Connect a gear motor to the two-disc sprocket of a small tracked robot, for 0.9 N m at stall in both directions. Distances run outward from the end of the motor's fixed boss. The 6 mm shaft ends at 15 mm; its last 12 mm have a flat, 5.5 mm over. The inner disc, from 12.5 to 14.5 mm, has a 9.8 mm bore and is not driven here. The outer disc, from 34.5 to 36.5 mm, takes the torque, and its centre opening can be cut to any shape within 10 mm. Three standoffs join the discs on a 16 mm circle and leave 10.5 mm free between them. Their 5.5 mm screw heads reach back to 9.5 mm. Customers fit and remove it with hex keys. The yearly need is 2,000.

The shaft ends well short of the driven disc, so the hub is a long stem with a collar at the motor's end. It is turned from 6061-T6 bar, with the bore reamed to 6 mm.

It starts 0.5 mm off the boss. The collar is 15 mm across, which gives an M4 set screw 4.5 mm of wall. At stall the screw's 2.5 mm tip, bearing at its edge on the flat, sees about 0.9 / 0.00125 = 720 N. The collar is 8.5 mm long and so stops 0.5 mm short of the disc's screw heads. From there the stem is 9.5 mm, to pass between the standoffs and through the inner disc.

At the far end two flats, milled 6 mm apart on an 8.5 mm spigot, drive the outer disc without relying on clamping. The spigot is 1.7 mm long, less than the disc's 2 mm, so an M4 end screw with a washer grips the disc against the shoulder.

CAD program (OpenSCAD, mm):

```openscad
// Sprocket hub. The motor's end is z = 0, 0.5 mm out from the end of the boss, and the set screw stands on +y.
// Names that end in _Y are distances from the middle of the robot, where the boss ends at 60.

$fn = 96;
eps = 0.01;

T = 2;  // thickness of a sprocket disc
TRACK_Y = 84.5;  // middle of a track
SPROCKET_GAP = 20;
SPROCKET_Y = TRACK_Y + SPROCKET_GAP / 2 + T;  // outer face of a sprocket
EDGE = 0.3;
SHAFT_D = 6;
DRIVE_HUB_Y = 60.5;  // its inner end
DRIVE_HUB_L = SPROCKET_Y - T - DRIVE_HUB_Y;  // to the shoulder under the outer disc
DRIVE_HUB_D = 9.5;
DRIVE_COLLAR_D = 15;
DRIVE_COLLAR_L = 8.5;
DRIVE_BORE_L = 15;
SET_SCREW_Z = 4.5;
SPIGOT_D = 8.5;
SPIGOT_AF = 6;
SPIGOT_L = 1.7;
END_THREAD_L = 9;

end = DRIVE_HUB_L + SPIGOT_L;

module collar() {
    hull() {
        cylinder(d = DRIVE_COLLAR_D - 2 * EDGE, h = DRIVE_COLLAR_L);
        translate([0, 0, EDGE])
            cylinder(d = DRIVE_COLLAR_D, h = DRIVE_COLLAR_L - EDGE);
    }
}

module spigot() {
    intersection() {
        hull() {
            cylinder(d = SPIGOT_D, h = end - EDGE);
            cylinder(d = SPIGOT_D - 2 * EDGE, h = end);
        }
        cube([SPIGOT_AF, 2 * SPIGOT_D, 2 * end + 1], center = true);
    }
}

module shaft_bore() {
    r = SHAFT_D / 2;
    rotate_extrude()
        polygon([
            [0, -eps],
            [r + EDGE + eps, -eps],
            [r, EDGE],
            [r, DRIVE_BORE_L],
            [0, DRIVE_BORE_L + r / tan(59)]  // the drill's point
        ]);
}

difference() {
    union() {
        collar();
        cylinder(d = DRIVE_HUB_D, h = DRIVE_HUB_L);
        spigot();
    }
    translate([0, 0, EDGE])
        cylinder(d = 3.3, h = end);  // M4 core
    translate([0, 0, end - END_THREAD_L])
        cylinder(d = 4, h = END_THREAD_L + eps);
    shaft_bore();
    translate([0, 0, SET_SCREW_Z])
        rotate([-90, 0, 0])
            cylinder(d = 4, h = DRIVE_COLLAR_D);  // M4
}
```
